- Two wire bundles, each 4.2 mm across, run side by side along the outside of an elbow sleeve. This piece covers them and keeps them near the arm.
- It sits 29.5 mm above the elbow, where the sleeve's outer face has a radius of about 46.5 mm.
- When the sleeve is washed, the bundles are drawn out lengthways with their connector still on. The connector is 15.4 mm wide and 7.1 mm high as it passes.
- The bundles push outward with at most 3 N in a hard stroke.
- The sleeve stretches and is rinsed by hand.
- Keep it under 20 mm high, so that it does not catch.
- Quantity: 20 a year.

The connector sets the opening, not the wires. I arch a panel of 1 mm nylon cloth over the sleeve with 12 mm of clear height in the middle. At the connector's top edge, 7.1 mm up, the arch is still nearly 20 mm wide inside. That leaves about 2 mm on either side of the 15.4 mm body.

The panel is a plain rectangle when flat, so it is cut from sheet with a plain rectangular die. Both ends stay open for the bundles.

The upper bends have an inner radius of 9 mm, which makes a round arch with no crease for the connector to catch on. At the feet the cloth turns out, with a 1 mm radius, into two hems about 3 mm wide. They follow the sleeve's curve and are sewn down along their full 26 mm, which is ample for 3 N.

The model, in CadQuery:

```python
"""Pouch. Its origin is on the sleeve's outer face under the pouch's middle, 29.5 mm above the elbow: x along the arm toward the hand, z outward.
Only SLEEVE_ROWS and POUCH_X count x from the elbow."""

import math
import cadquery as cq

SLEEVE_ROWS = [  # x, middle in y and z, outer radius
    (-195, -27, -22, 48), (-114, -16, -13, 47.5), (-90, -12.5, -11, 46.5), (-60, -8.5, -8.5, 45.5), (-30, -4.5, -4.5, 46.5),
    (0, 0, 0, 47), (30, 10, 3.5, 44.5), (60, 23, 6, 41), (100, 40, 9, 39.5),
]
POUCH_X = -29.5
POUCH_L = 26
POUCH_HIGH = 12
POUCH_HAT, POUCH_BENDS = (8.5, 13.5, 16.5), (1, 9, 9, 1)  # half widths: crown, foot, hem; inner radii
CLOTH = 1


def row(x):
    """The sleeve's middle and radius at x, on a smooth curve through its rows."""
    k = max(0, min(len(SLEEVE_ROWS) - 2, sum(r[0] <= x for r in SLEEVE_ROWS) - 1))
    a, b, c, d = (SLEEVE_ROWS[min(max(i, 0), len(SLEEVE_ROWS) - 1)] for i in range(k - 1, k + 3))
    step = c[0] - b[0]
    t = (x - b[0]) / step
    bow = lambda i: (1 - t) * (c[i] - a[i]) / (c[0] - a[0]) - t * (d[i] - b[i]) / (d[0] - b[0])
    return [b[i] + t * t * (3 - 2 * t) * (c[i] - b[i]) + step * t * (1 - t) * bow(i) for i in (1, 2, 3)]


def folded(corners, thickness, radii):
    """The section, on YZ, of a sheet whose middle runs through corners, with an inner radius at each bend."""
    points = [cq.Vector(*corner) for corner in corners]
    normals = [cq.Vector(a.y - b.y, b.x - a.x).normalized() for a, b in zip(points, points[1:])]
    sides = []
    for side in (thickness / 2, -thickness / 2):
        path = [points[0] + normals[0] * side]
        for corner, m, n, radius in zip(points[1:-1], normals, normals[1:], radii):
            turn = math.copysign(radius + thickness / 2, m.cross(n).z)  # positive to the left
            centre = corner + (m + n) * (turn / (1 + m.dot(n)))
            path += [centre + d * (side - turn) for d in (m, (m + n).normalized(), n)]
        path.append(points[-1] + normals[-1] * side)
        sides.append([(p.x, p.y) for p in path])

    left, right = sides
    section = cq.Workplane("YZ").moveTo(*right[0])
    for path in (left, right[::-1]):
        section = section.lineTo(*path[0])
        for i in range(1, len(path) - 1, 3):
            section = section.lineTo(*path[i]).threePointArc(path[i + 1], path[i + 2])
        section = section.lineTo(*path[-1])
    return section.close()


def hat(widths, high, thickness, curve):
    """Corners of a pocket's section. Its hems lie on a garment of radius curve, which is negative on the skin side."""
    crown, foot, hem = widths
    ground = lambda y: math.copysign(math.sqrt((curve + thickness / 2) ** 2 - y * y), curve) - curve
    half = [(crown, high + thickness / 2), (foot, ground(foot)), (hem, ground(hem))]
    return [(-y, z) for y, z in half[::-1]] + half


def pouch_corners():
    return hat(POUCH_HAT, POUCH_HIGH, CLOTH, row(POUCH_X)[2])


pouch = folded(pouch_corners(), CLOTH, POUCH_BENDS).extrude(POUCH_L / 2, both=True)

result = pouch
```
